A robot's wrist has an open-topped aluminium neck with greased bevel gears at one end and cables at the other. It needs a lid. Datum: the bend axis, x along the neck.

- Neck: 54 wide, with a round end about the datum, running to x = 192. A 1 mm rubber gasket lies on it. Inside, the pinion's bearing block fills the neck from x = 24 to 68 and shuts the grease room off from the cables.
- M3 threads: five for this lid at (−24, 0), (0, ±24) and (30, ±24); four at (66, ±24) and (160, ±24) for a cover that clamps through it.
- The cover's footprint is Ø91 round the datum, blended into the 54 wide neck. Inside it, cables move in a loop over the lid.
- A Ø16 tube turns at the datum and needs a 16 × 22 × 3 seal.
- A plug of 12 × 21 section must pass up near x = 136, y = 13. Its fixed half is held by M3 screws at (71, 0) and (81, 0).
- 12 a year.

The lid closes the grease room below and is the floor of the cable room above. It therefore takes the cover's outline, not the neck's: Ø91 at the bend axis, blended with an 11 mm radius into 54 mm. Without the wider part, the cable loop would have nothing to lie on beside the neck.

It is laser-cut from 5052 sheet, then drilled and reamed in a jig. At 4 mm it is thick enough to hold the 3 mm seal in a reamed Ø22 hole, to sink M3 heads fully, and to give the plug's two M3 threads more than a diameter.

The five lid screws are countersunk, because the moving cables sweep over them. The cover's four screws pass through plain holes.

The slot for the plug is 40 × 14 mm, 1 mm clear on each side of the plug's 12 mm. It lies behind the pinion's bearing block, so it doesn't open the grease room. Tumbling takes off the cut edges before painting, which also spares the cables.

The part in CadQuery (millimetres):

```python
"""Gear lid."""

import math
import cadquery as cq


def polar(radius, angle, about=(0, 0)):
    return about[0] + radius * math.cos(math.radians(angle)), about[1] + radius * math.sin(math.radians(angle))


NECK_L = 192
NECK_HALF = 27
NECK_WALL = 6
NECK_CORNER = 11
KNUCKLE_D = 91
GEAR_LID_T = 4
LOOP_EXIT = -13
WRIST_PLUG_X = 64
LEAD_SLOT = (40, 14)
LEAD_SLOT_X = 136
GUARD_SEAL_D = 22
M3 = 3
M3_CLEARANCE = 3.4
SUNK = 2.24  # head of ISO 10642, in diameters

NECK_RIM = NECK_HALF - NECK_WALL / 2
GEAR_LID_SCREWS = [(-NECK_RIM, 0), *((x, side * NECK_RIM) for x in (0, 30) for side in (-1, 1))]
NECK_COVER_SCREWS = [(x, side * NECK_RIM) for x in (66, 160) for side in (-1, 1)]
PLUG_EARS = [(WRIST_PLUG_X + x, 0) for x in (7, 17)]


def knuckle_plan():
    """The round knuckle, blended into the neck."""
    reach = KNUCKLE_D / 2 + NECK_CORNER
    angle = math.degrees(math.asin((NECK_HALF + NECK_CORNER) / reach))
    blend = polar(reach, angle)[0]
    rim_start, rim_end = polar(KNUCKLE_D / 2, angle), polar(KNUCKLE_D / 2, -angle)
    return (
        cq.Workplane("XY")
        .moveTo(*rim_start)
        .threePointArc((-KNUCKLE_D / 2, 0), rim_end)
        .tangentArcPoint((blend, -NECK_HALF), relative=False)
        .lineTo(NECK_L, -NECK_HALF)
        .lineTo(NECK_L, NECK_HALF)
        .lineTo(blend, NECK_HALF)
        .tangentArcPoint(rim_start, relative=False)
        .close()
    )


lid = knuckle_plan().extrude(GEAR_LID_T)
lid = lid.faces(">Z").workplane(origin=(0, 0, 0)).tag("top")

lid = lid.pushPoints([(LEAD_SLOT_X, -LOOP_EXIT)]).slot2D(*LEAD_SLOT).cutThruAll()

# Threads are plain, at their major diameter.
lid = (
    lid.workplaneFromTagged("top").pushPoints(GEAR_LID_SCREWS).cskHole(M3_CLEARANCE, SUNK * M3, 90)
    .workplaneFromTagged("top").pushPoints(NECK_COVER_SCREWS).hole(M3_CLEARANCE)
    .workplaneFromTagged("top").pushPoints([(0, 0)]).hole(GUARD_SEAL_D)
    .workplaneFromTagged("top").pushPoints(PLUG_EARS).hole(M3)
)

result = lid
```
